A robot's hose and cable conduit ends beside its tool, in a holder that must stand still while the tool flange turns, and a stay has to carry it from the last reducer's case. With the turning axis as datum and the case's lower flange face as zero, the stay fits round a 108 mm hub and shares three of the case's M5 screws, at a radius of 60.5 mm and angles of −30°, 0° and 30°; the tool flange turns 14 mm below. The conduit, 39 mm across, passes upright at x 260; its holder stands on top with M5 screws at x 218, y ±13, each reaching 6 mm below its foot, and a rotary feed-through hangs below by M5 screws at x 82, y ±25. The conduit pulls with up to 100 N up or down; 1,200 a year.

All the faces are parallel, so a flat plate does the job: 6 mm 6061, laser-cut, drilled and tapped in a jig, tumbled and anodised. Six millimetres give the holder's screws their full thread, and leave 3 mm between the heads of the case screws and the turning flange.

The root is 100 mm wide and cut out to 109 mm round the hub, which puts metal about all three case screws. From there the plate narrows to 48 mm, enough for the holder's foot. Where it reaches that width, at x 136, 100 N at 124 mm give 12.4 N m, or 12,400/288 = 43 N/mm², well within the alloy.

The tip ends at x 238, 2.5 mm short of the conduit. The holes for holder and feed-through are tapped through the plate, so no nuts are needed.

CAD program (CadQuery, mm):

```python
"""Conduit stay. Its root lies round the case of J6, the last axis.
The plate is drawn from its lower face, z = 0; its top, z = 6, lies against the case's lower flange face, which is the brief's zero."""

import cadquery as cq

CLEARANCE = {4: 4.5, 5: 5.5, 6: 6.6, 8: 9, 10: 11, 12: 13.5, 16: 17.5, 20: 22}  # ISO 273
J6_CASE_D = 108
STAY_REACH = 260
STAY_SHEET = 6
STAY_END = STAY_REACH - 22
STAY_OUTLINE = [(38, -50), (74, -50, 16), (120, -24, 60), (STAY_END, -24, 4), (STAY_END, 24, 4), (120, 24, 60), (74, 50, 16), (38, 50)]
SCREW_SIZE = 5
STATOR_SCREWS = [(82, -25), (82, 25)]
HOLDER_SCREWS = [(STAY_REACH - 42, -13), (STAY_REACH - 42, 13)]

stay = cq.Workplane("XY").polyline([c[:2] for c in STAY_OUTLINE]).close().extrude(STAY_SHEET)

# corners with a third value are rounded to that radius
for corner in STAY_OUTLINE:
    if len(corner) > 2:
        x, y, radius = corner
        stay = stay.edges("|Z").edges(cq.selectors.NearestToPointSelector((x, y, STAY_SHEET / 2))).fillet(radius)

stay = (
    stay.faces(">Z").workplane(origin=(0, 0, 0))
    .hole(J6_CASE_D + 1)
    .polarArray(121 / 2, -30, 60, 3)
    .hole(CLEARANCE[SCREW_SIZE])
    .pushPoints(STATOR_SCREWS + HOLDER_SCREWS)
    .hole(SCREW_SIZE)
)

result = stay
```
